A small gearmotor turns its drive through 90° at this gear, which is loose on a fixed 2 mm steel pin. Heights z run along the pin from the motor's axis.

- Driven by the motor pinion: 8 teeth, module 0.5, 20°, shift +0.4, tip 5.3 mm, root 3.1 mm. It crosses the pin's axis squarely at z 0 and covers radii 5.2 to 10.5 mm. Reduction 3:1.
- Drives a 36-tooth wheel, module 0.5, 20°, shift −0.45, on a parallel axis 11.25 mm away, at z −0.2 to 2.0. Reduction 4:1.
- Rests on a boss at z −4.1. The next gear on the pin starts at z 3.4.
- A 7 mm hub turns on the parallel axis below z −0.35.
- Motor torque up to 6.7 mN m; 3,200 rpm; greased.
- Quantity: 40,000 a year.

Two reductions on one pin call for 24 face teeth with a 9-tooth pinion above them, in one piece. Moulded acetal runs well on greased steel and gives both sets of teeth from the same mould half, so they stay concentric.

The neighbouring hub limits the diameter: 11.25 − 3.5 = 7.75 mm of radius is free. I take 7.4 mm, which leaves 0.35 mm. The teeth start at a radius of 6 mm, so they are 1.4 mm wide.

The motor pinion reaches down to z −2.65 and the crown's tips stand at −1.65, which gives 1 mm of working depth. The mesh pushes the gear onto the boss, so this depth doesn't depend on the end play. The force on a tooth is 6.7 / 2 = 3.4 N, and 1.3 mm of solid material backs the roots.

The small pinion ends at z 3.25, with 0.15 mm of play to the next gear. The bore is 2.1 mm.

CAD program (build123d, mm):

```python
"""Crown gear."""

import math
from collections import namedtuple
from build123d import *

END_PLAY = 0.15  # between neighbours on a gear axis
PIN_D = 2
Gear = namedtuple("Gear", "teeth module pressure_angle shift tip_d root_d undercut")
MOTOR_PINION, CROWN_TEETH = Gear(8, 0.5, 20, 0.4, 5.3, 3.1, True), 24
FAST_PINION = Gear(9, 0.5, 20, 0.45, 5.85, 3.45, True)
BACKLASH, BORE_PLAY, ROOT_FILLET = 0.1, 0.1, 0.3  # the fillet in modules
CROWN_D, CROWN_TIP, CROWN_ROOT, CROWN_HUB_TOP, CROWN_FOOT = 14.8, -1.65, -2.8, -1, -4.1  # its foot runs on the outer shell's boss, where the mesh pushes it
LAY_FOOT = 3.4
CROWN_TOP = LAY_FOOT - END_PLAY


def polar(r, degrees):
    return r * math.cos(math.radians(degrees)), r * math.sin(math.radians(degrees))


def level(z):
    return Plane.XY.offset(z)


def half_section(*corners):
    """A face in the XZ plane, to be revolved about z, from corners (r, z) or (r, z, fillet radius)."""
    with BuildSketch(Plane.XZ, mode=Mode.PRIVATE) as outline:
        with BuildLine():
            Polyline(*[corner[:2] for corner in corners], close=True)
        make_face()
        for r, z, radius in (corner for corner in corners if len(corner) == 3):
            fillet(outline.vertices().sort_by_distance((r, z, 0))[0], radius)
    return outline.sketch


def base_radius(gear):
    return gear.module * gear.teeth / 2 * math.cos(math.radians(gear.pressure_angle))


def half_tooth(gear, r):
    """Half the angle, in degrees, that an involute tooth takes at radius r."""
    alpha = math.radians(gear.pressure_angle)
    thickness = gear.module * (math.pi / 2 + 2 * gear.shift * math.tan(alpha)) - BACKLASH / 2
    at_r = math.acos(min(base_radius(gear) / r, 1))
    return math.degrees(thickness / (gear.module * gear.teeth) + math.tan(alpha) - alpha - math.tan(at_r) + at_r)


def spur(gear, z):
    """The outline of a spur gear at height z. Under the base circle a tooth keeps its thickness, or narrows if it is undercut."""
    base, tip, root = base_radius(gear), gear.tip_d / 2, gear.root_d / 2
    flank = [polar(r, half_tooth(gear, r)) for r in (base, (base + tip) / 2, tip)]
    foot = polar(root / 2, half_tooth(gear, base)) if gear.undercut else (root / 2, flank[0][1])
    with BuildSketch(mode=Mode.PRIVATE) as tooth:
        with BuildLine():
            Polyline((foot[0], 0), foot, flank[0])
            ThreePointArc(*flank)
            mirror(about=Plane.XZ)
            Line(flank[2], (flank[2][0], -flank[2][1]))
        make_face()
    with BuildSketch(level(z), mode=Mode.PRIVATE) as outline:
        Circle(root)
        with PolarLocations(0, gear.teeth):
            add(tooth.sketch)
        fillet([v for v in outline.vertices() if math.hypot(v.X, v.Y) < root + 0.01], ROOT_FILLET * gear.module)
    return outline.sketch


def crown_gap(r):
    """The section, at radius r, of the gap that the motor pinion's tooth needs in the crown."""
    rolling_r = r * MOTOR_PINION.teeth / CROWN_TEETH
    slope = math.tan(math.acos(base_radius(MOTOR_PINION) / rolling_r))
    half = rolling_r * math.radians(half_tooth(MOTOR_PINION, rolling_r)) + BACKLASH / 2
    low, high = (half + (rolling_r + z) * slope for z in (CROWN_ROOT, CROWN_TIP + 0.02))
    with BuildSketch(Plane.YZ.offset(r), mode=Mode.PRIVATE) as gap:
        Polygon((-max(low, 0.1), CROWN_ROOT), (max(low, 0.1), CROWN_ROOT), (high, CROWN_TIP + 0.02), (-high, CROWN_TIP + 0.02), align=None)
    return gap.sketch


inner_r, outer_r, hub_r, web = MOTOR_PINION.module * CROWN_TEETH / 2, CROWN_D / 2, FAST_PINION.tip_d / 2 + 0.05, CROWN_ROOT - 0.1
with BuildPart(mode=Mode.PRIVATE) as gap:
    loft([crown_gap(inner_r - 0.15), crown_gap(outer_r + 0.05)], ruled=True)
with BuildPart() as crown:
    revolve(half_section((0, CROWN_FOOT), (outer_r, CROWN_FOOT), (outer_r, CROWN_TIP - 0.25), (outer_r - 0.6, CROWN_TIP),
                         (inner_r, CROWN_TIP), (inner_r, web), (hub_r + 0.05, web, 0.4), (hub_r, CROWN_HUB_TOP), (0, CROWN_HUB_TOP)), Axis.Z)
    with PolarLocations(0, CROWN_TEETH):
        add(gap.part, mode=Mode.SUBTRACT)
    extrude(spur(FAST_PINION, CROWN_HUB_TOP), CROWN_TOP - CROWN_HUB_TOP)
    Hole((PIN_D + BORE_PLAY) / 2)

result = crown.part
```
